A robotic mower keeps its electronics in a plastic tub with a screwed lid. This seal lies between the two and keeps out rain and hose jets (IP56).
- The groove in the tub's rim is 4.5 mm wide and 3 mm deep, and the flat lid closes it.
- The groove's inner edge is 244 mm wide and 472 mm long, with corner radii of 26 mm at the front and 60 mm at the rear.
- The lid's screws stand up to about 145 mm apart, so the seal must not need a high closing force.
- It stays outdoors for years, in frost and sun-heated plastic, and must still seal after the lid has been off for repair.
- Needed: 20,000 a year.

A low closing force and years under compression point to soft silicone, about 30 Shore A, which stays elastic in frost and takes little set.

The section is a plain round cord of 3.8 mm. The closed groove is 3 mm deep, so the cord is squeezed by 0.8 mm, or 21 per cent. Its area is 11.3 mm² in a groove of 13.5 mm², about 84 per cent, so the rubber has room to spread and the lid can still close fully.

The cord follows the groove's middle, 2.25 mm outside its inner edge, for about 1.37 m. I press it as one endless ring between two plates. A cut cord would leave a joint, which is the likeliest place for a leak. The ring's moulded corners also make it lie in the groove by itself while the lid is lowered.

CAD program (CadQuery, mm):

```python
"""Rim seal."""

import cadquery as cq

TUB_X, TUB_FRONT, TUB_REAR, TUB_FRONT_R, TUB_REAR_R = 122, -378, 94, 26, 60  # outside, at the rim
GROOVE_W = 4.5
SEAL_D = 3.8


def tub_outline(grow=0):
    x, front, rear = TUB_X + grow, TUB_FRONT - grow, TUB_REAR + grow
    front_r, rear_r = TUB_FRONT_R + grow, TUB_REAR_R + grow
    return (
        cq.Workplane("XY")
        .moveTo(x, front + front_r)
        .lineTo(x, rear - rear_r)
        .tangentArcPoint((x - rear_r, rear), relative=False)
        .lineTo(-x + rear_r, rear)
        .tangentArcPoint((-x, rear - rear_r), relative=False)
        .lineTo(-x, front + front_r)
        .tangentArcPoint((-x + front_r, front), relative=False)
        .lineTo(x - front_r, front)
        .tangentArcPoint((x, front + front_r), relative=False)
        .close()
    )


path = tub_outline(GROOVE_W / 2)
seal = (
    cq.Workplane("ZX", origin=(TUB_X + GROOVE_W / 2, TUB_FRONT + TUB_FRONT_R, 0))
    .circle(SEAL_D / 2)
    .sweep(path)
)

result = seal
```
